- Job: foot of a floor-mounted robot arm. It carries the turning reducer and houses a cable loop.
- Datum: floor z = 0, turning axis x = y = 0.
- Floor: M24 bolts at radius 455, ±13.5° from each diagonal; 20 mm pins at ±4.5°.
- Reducer: 490 mm flange at z = 215, 400 mm spigot below it, twenty M16 on a 456 circle, 8 mm dowel at x = -228.
- Sliding stop: foot 66 wide, 88 long, 18 high, at x = 306, z = 244; travels ±66 along y under two strips with five M10 each.
- At each end of its run a buffer, 45 across and 90 long, axis z = 291, pushes with 80 kN.
- Turning parts pass at z = 319.
- Shroud: cone in two sheet halves, 820 across at z = 100, seven M6 through slots.
- Two boxes at x = -416, y = ±130, with 50 mm cable ports at z = 58. Each is held by two M8 at z = 33, on bare iron that earths the base.
- Cable loop: its clamp hangs from a pad at radius 300, 110° from +x, z = 108, by two M8 82 mm apart. Three 10 mm hoses come in through a 50 mm hole in the roof at radius 325, 222°.
- Overturning at rest: about 12 kN m.
- 1,500 a year.

The hardest load is the stop: 80 kN at 306 mm from the axis puts 24.5 kN m into the floor bolts. Ductile iron takes such a blow without cracking. A hollow foot with a trough on top suits a cored sand casting, and 1,500 a year would not repay a metal mould of this size.

The trough has 22 mm side walls and 32 mm end walls, braced by gussets, because the buffers push on the ends. Toward both ends the outer side wall and its gusset are cut back to clear the shroud, and only 2 mm is left at the corner level with the buffer's axis. The end wall holds without that gusset: 80 kN, 29 mm above the side walls, bends its 73 by 32 mm section with about 185 MPa, and common ductile iron yields at about 250 MPa. It stands on four legs, and the gaps between them save iron. Its top is at z = 314, 5 mm under the turning parts.

The floor bolts bear in four milled pockets, on 45 mm of iron. The foot is 980 mm across the corners, with flats at y = ±440 and 26 mm walls there. A 24 mm high cast spigot centres the shroud.

The casting carries 3 mm of stock on its machined faces. The floor face is milled from below. The reducer seat, its 400 mm bore and the trough are cut from above.

The part in FreeCAD (millimetres):

```python
"""Base."""

import math

import FreeCAD as App
import Part
from FreeCAD import Vector

STOCK = 3  # on the machined faces of castings; their small inside fillets are left out
LEAD = 0.8  # lead-in chamfer of seats
PITCH = {6: 1, 8: 1.25, 10: 1.5, 16: 2}
TAP_DRILL = {6: 5, 8: 6.8, 10: 8.5, 16: 14}


def polar(r, angle):
    return r * math.cos(math.radians(angle)), r * math.sin(math.radians(angle))


def ring_spots(count, circle, start=0):
    return [polar(circle / 2, start + 360 * k / count) for k in range(count)]


def frame(origin, x_dir, z_dir=(0, 0, 1)):
    """A placement at the origin with the given x and z directions."""
    x, z = Vector(*x_dir), Vector(*z_dir)
    return App.Placement(Vector(*origin), App.Rotation(x, z.cross(x), z, "ZXY"))


def facing(way, x=0, y=0, z=0):
    """A plane through the point that looks along an axis."""
    sign = 1 if way[0] == "+" else -1
    normal = [sign * (way[1] == a) for a in "XYZ"]
    return frame((x, y, z), (0, sign, 0) if way[1] == "X" else (1, 0, 0), normal)


def outline(corners):
    """A closed wire through corners (x, y) or (x, y, radius)."""
    ends = []
    for k, (x, y, *r) in enumerate(corners):
        here = Vector(x, y, 0)
        back, on = ((Vector(*corners[j % len(corners)][:2], 0) - here).normalize() for j in (k - 1, k + 1))
        half = back.getAngle(on) / 2
        r = r[0] if r else 0
        if r:
            ends.append((here + back * (r / math.tan(half)),
                         here + (back + on).normalize() * (r / math.sin(half) - r),
                         here + on * (r / math.tan(half))))
        else:
            ends.append((here,))
    edges = []
    for a, b in zip(ends, ends[1:] + ends[:1]):
        if len(a) == 3:
            edges.append(Part.Arc(*a).toShape())
        if (a[-1] - b[0]).Length > 1e-6:
            edges.append(Part.LineSegment(a[-1], b[0]).toShape())
    return Part.Wire(edges)


def box(x0, x1, y0, y1, r=0):
    return [(x0, y0, r), (x1, y0, r), (x1, y1, r), (x0, y1, r)]


def prism(plane, shape, z0, z1):
    """A diameter or an outline, drawn out along the plane's normal."""
    if isinstance(shape, list):
        solid = Part.Face(outline(shape)).translated(Vector(0, 0, z0)).extrude(Vector(0, 0, z1 - z0))
    else:
        solid = Part.makeCylinder(shape / 2, z1 - z0, Vector(0, 0, z0))
    return solid.transformed(plane.toMatrix())


def spun(plane, points):
    """An outline of (diameter, z) or (diameter, z, corner radius), revolved about the plane's normal."""
    section = Part.Face(outline([(d / 2, *rest) for d, *rest in points]))
    section = section.rotated(Vector(0, 0, 0), Vector(1, 0, 0), 90)
    return section.revolve(Vector(0, 0, 0), Vector(0, 0, 1), 360).transformed(plane.toMatrix())


def seat(floor, shape, height, lead=False):
    """What a milled face or pocket takes away; shape: a diameter or corners."""
    if lead:
        return spun(floor, [(0, 0), (shape, 0), (shape, height - LEAD), (shape + 2 * LEAD, height), (0, height)])
    return prism(floor, shape, 0, height)


def holes(face, spots, d, depth, kind="drill"):
    """What holes take away; kind: drill, dowel, tap, tap through."""
    if kind == "tap":
        core, deep = TAP_DRILL[d], depth + 3 * PITCH[d]
        tip = [(core, -depth), (core, -deep), (0, -deep - 0.3 * core)]
    else:
        tip = [(0, -depth - 0.3 * d * (kind == "dowel"))]
    hole = spun(face, [(0, 0), (d, 0), (d, -depth)] + tip)
    return [hole.translated(face.Rotation.multVec(Vector(x, y, 0))) for x, y in spots]


XY = App.Placement()
A1_CASE_D, A1_CASE_FLANGE_D, A1_CASE_BOTTOM = 400, 490, -130
A1_RING_COUNT, A1_RING_CIRCLE, A1_RING_M, A1_RING_START = 20, 456, 16, 9  # a ring of screws
DOWEL_D = 8
DOWEL_L = 20
DOWEL_OUT = 8
A1_BUFFER_D, A1_BUFFER_HEIGHT, A1_BUFFER_M = 45, 90, 10


def dowel_seat(face, spot):
    """Where a dowel is pressed in."""
    return holes(face, [spot], DOWEL_D, DOWEL_L - DOWEL_OUT + 1, "dowel")


CLAMP_SCREWS = [(-41, 0), (41, 0)]
FOOT_D, FOOT_FLAT, FOOT_REAR, FOOT_TOP, FOOT_WALL = 980, 440, -416, 100, 26
POCKET_FLOOR, POCKET_R, POCKET_HALF = 45, 424, 150
ANCHOR_R, ANCHOR_ANGLES, PIN_ANGLES = 455, (-13.5, 13.5), (-4.5, 4.5)  # eight M24 and the locating pins
A1_FACE = 345
A1_SEAT = A1_FACE + A1_CASE_BOTTOM
SHROUD_D, SHROUD_TOP_D, SHROUD_TOP, SPIGOT_HEIGHT = 820, 750, 346, 24
SHROUD_PLAY = 0.15
SHROUD_SLOPE = math.atan2((SHROUD_D - SHROUD_TOP_D) / 2, SHROUD_TOP - FOOT_TOP)
shroud_r = lambda z: SHROUD_D / 2 - (z - FOOT_TOP) * math.tan(SHROUD_SLOPE)
shroud_spot = lambda angle, z: frame((*polar(shroud_r(z), angle), z), (*polar(1, angle + 90), 0), (*polar(1, angle), math.tan(SHROUD_SLOPE)))
SHROUD_SCREW_Z, SHROUD_ANGLES = FOOT_TOP + 13, ((-85, 0, 85), (-85, -40, 40, 85))  # from the middle of the front half, and of the rear one
SHROUD_SCREWS = [shroud_spot(middle + a, SHROUD_SCREW_Z) for middle, angles in zip((0, 180), SHROUD_ANGLES) for a in angles]
BOX_Y = 130
BOX_LOW = 14
BOX_HIGH = 276
BOX_MID, BOX_PORT, BOX_PORT_Z = (BOX_LOW + BOX_HIGH) / 2, 50, 58
BOX_PLACES = [facing("-X", FOOT_REAR, y, BOX_MID) for y in (-BOX_Y, BOX_Y)]  # data, motors
BOX_FIXING = [(x, 33 - BOX_MID) for x in (-70, 70)]
LOOP_ANGLE = 110
LOOP_R = 300
HOSE_ANGLE = 222
HOSE_R = 325
HOSE_Z = 215
LOOP_PAD = frame((*polar(LOOP_R, LOOP_ANGLE), 108), (*polar(1, LOOP_ANGLE), 0), (0, 0, -1))
DRAG_R = 306
DRAG_LENGTH = 32
DRAG_LUG = 50
DRAG_FOOT_WIDTH = 66
DRAG_FOOT = 18
DRAG_PLAY = 0.3
TROUGH_FLOOR, TROUGH_TOP, TROUGH_WALL, TROUGH_END_WALL, DRAG_TRAVEL = 244, 314, 22, 32, DRAG_LUG + DRAG_LENGTH / 2
TROUGH_END, KEEPER_Z = DRAG_TRAVEL + DRAG_LENGTH / 2 + A1_BUFFER_HEIGHT, TROUGH_FLOOR + DRAG_FOOT + DRAG_PLAY
KEEPER_HALF = 96
KEEPER_X = (DRAG_FOOT_WIDTH + TROUGH_WALL) / 2
KEEPER_SCREWS = [(KEEPER_X, y) for y in range(-80, 81, 40)]
KEEPERS = [frame((DRAG_R, 0, KEEPER_Z), (side, 0, 0)) for side in (-1, 1)]
trough = lambda grow, half, r: box(DRAG_R - DRAG_FOOT_WIDTH / 2 - grow, DRAG_R + DRAG_FOOT_WIDTH / 2 + grow, -half, half, r)
A1_BUFFERS = [facing(way, DRAG_R, side * (TROUGH_END + TROUGH_END_WALL), TROUGH_TOP - A1_BUFFER_D / 2 - 0.5) for way, side in (("-Y", -1), ("+Y", 1))]


def foot_pocket(angle, grow=0):
    return frame((0, 0, POCKET_FLOOR), (*polar(1, angle), 0)), [(POCKET_R - grow, 0, 400), (POCKET_R - 22 - grow, POCKET_HALF + grow, 14), (520, POCKET_HALF + 45 + grow, 14),
                                                                (520, -POCKET_HALF - 45 - grow, 14), (POCKET_R - 22 - grow, -POCKET_HALF - grow, 14)]


BASE_SEATS = [
    seat(facing("+Z", z=A1_SEAT), A1_CASE_FLANGE_D + 8, STOCK),
    seat(facing("+Z", z=A1_SEAT - 34), A1_CASE_D, 34, True),
    seat(facing("+Z", z=KEEPER_Z), trough(TROUGH_WALL + 12, KEEPER_HALF + 4, 11), STOCK),
    seat(facing("+Z", z=TROUGH_FLOOR), trough(DRAG_PLAY, TROUGH_END, 10.2), TROUGH_TOP - TROUGH_FLOOR),
]
FOOT_SEATS = [seat(*foot_pocket(a, -1), STOCK) for a in range(45, 360, 90)]
BASE_CUTS = [seat(facing("-Z"), FOOT_D + 10, STOCK), *BASE_SEATS, *FOOT_SEATS]
BASE_HOLES = [
    *holes(facing("+Z", z=A1_SEAT), ring_spots(A1_RING_COUNT, A1_RING_CIRCLE, A1_RING_START), A1_RING_M, 26, "tap"),
    *dowel_seat(facing("+Z", z=A1_SEAT), (-A1_RING_CIRCLE / 2, 0)),
]
for d, angles in ((25, ANCHOR_ANGLES), (20, PIN_ANGLES)):
    BASE_HOLES += holes(facing("+Z", z=POCKET_FLOOR), [polar(ANCHOR_R, a + b) for a in range(45, 360, 90) for b in angles], d, POCKET_FLOOR)
for face in SHROUD_SCREWS:
    BASE_HOLES += holes(face, [(0, 0)], 6, 12, "tap")
for face in BOX_PLACES:
    BASE_HOLES += holes(face, BOX_FIXING, 8, 14, "tap")
BASE_HOLES += holes(LOOP_PAD, CLAMP_SCREWS, 8, 14, "tap")
for face in A1_BUFFERS:
    BASE_HOLES += holes(face, [(0, 0)], A1_BUFFER_M, TROUGH_END_WALL, "tap through")
for face in KEEPERS:
    BASE_HOLES += holes(face, KEEPER_SCREWS, 10, 20, "tap")


def base_casting():
    flats = lambda inset: prism(XY, box(FOOT_REAR + inset, FOOT_FLAT + 20 - inset, inset - FOOT_FLAT, FOOT_FLAT - inset), -STOCK, A1_FACE)
    room = spun(XY, [(0, -STOCK), (FOOT_D - 2 * FOOT_WALL - 8, -STOCK), (FOOT_D - 2 * FOOT_WALL - 12, 48, 12), (835, 78, 20), (752, 96, 30), (540, A1_SEAT - 32, 30),
                     (470, A1_SEAT - 42, 30), (394, A1_SEAT - 32), (394, A1_FACE), (0, A1_FACE)])
    room = room.common(flats(FOOT_WALL))
    room = room.cut([prism(*foot_pocket(a, FOOT_WALL - 6), -POCKET_FLOOR - STOCK, FOOT_TOP) for a in range(45, 360, 90)])

    under_shroud = lambda z, gap: (2 * (shroud_r(z) - gap), z)
    # the trough, on four legs
    guide = prism(XY, trough(TROUGH_WALL, TROUGH_END + TROUGH_END_WALL, 4), FOOT_TOP + 20, TROUGH_TOP)
    guide = guide.common(spun(XY, [(0, FOOT_TOP), under_shroud(FOOT_TOP, 4), under_shroud(TROUGH_TOP, 4), (0, TROUGH_TOP)]))
    guide = guide.cut(prism(facing("+X"), box(STOCK - TROUGH_END, TROUGH_END - STOCK, KEEPER_Z + STOCK, A1_FACE + 20, 45), 0, FOOT_D))  # leaves gussets on the end walls
    guide = guide.cut(prism(XY, trough(-STOCK, TROUGH_END - STOCK, 8), TROUGH_FLOOR + STOCK, TROUGH_TOP))
    guide = guide.cut([prism(facing("+X"), box(y - 52, y + 52, FOOT_TOP, TROUGH_FLOOR - 18, 14), DRAG_R - DRAG_FOOT_WIDTH / 2, FOOT_D) for y in (-122, 0, 122)])

    casting = spun(XY, [(0, -STOCK), (FOOT_D, -STOCK), (FOOT_D - 4, 62, 25), (850, FOOT_TOP, 10), under_shroud(FOOT_TOP, SHROUD_PLAY), (*under_shroud(FOOT_TOP + SPIGOT_HEIGHT, SHROUD_PLAY), 3),
                        (756, FOOT_TOP + SPIGOT_HEIGHT, 20), (540, A1_SEAT - 8, 20), (A1_CASE_FLANGE_D + 4, A1_SEAT + STOCK), (0, A1_SEAT + STOCK)])
    casting = casting.common(flats(0)).fuse(guide).cut(room)
    pad = prism(LOOP_PAD, box(-52, 52, -18, 18, 10), -90, 0)
    pad = pad.common(spun(XY, [(0, FOOT_TOP), (780, FOOT_TOP), (520, A1_SEAT - 12), (0, A1_SEAT - 12)]))
    casting = casting.fuse(pad).removeSplitter()
    casting = casting.cut(prism(facing("+Z", *polar(HOSE_R, HOSE_ANGLE)), BOX_PORT, FOOT_TOP, HOSE_Z))
    for a in range(45, 360, 90):
        casting = casting.cut(prism(*foot_pocket(a), STOCK, FOOT_TOP - POCKET_FLOOR + 1))
    casting = casting.cut([prism(facing("-X", FOOT_REAR, y, BOX_PORT_Z), BOX_PORT, -70, 1) for y in (-BOX_Y, BOX_Y)])  # cable ports
    return casting.removeSplitter()


def make_base():
    return base_casting().cut(BASE_CUTS + BASE_HOLES)


result = make_base()
Part.show(result)
```
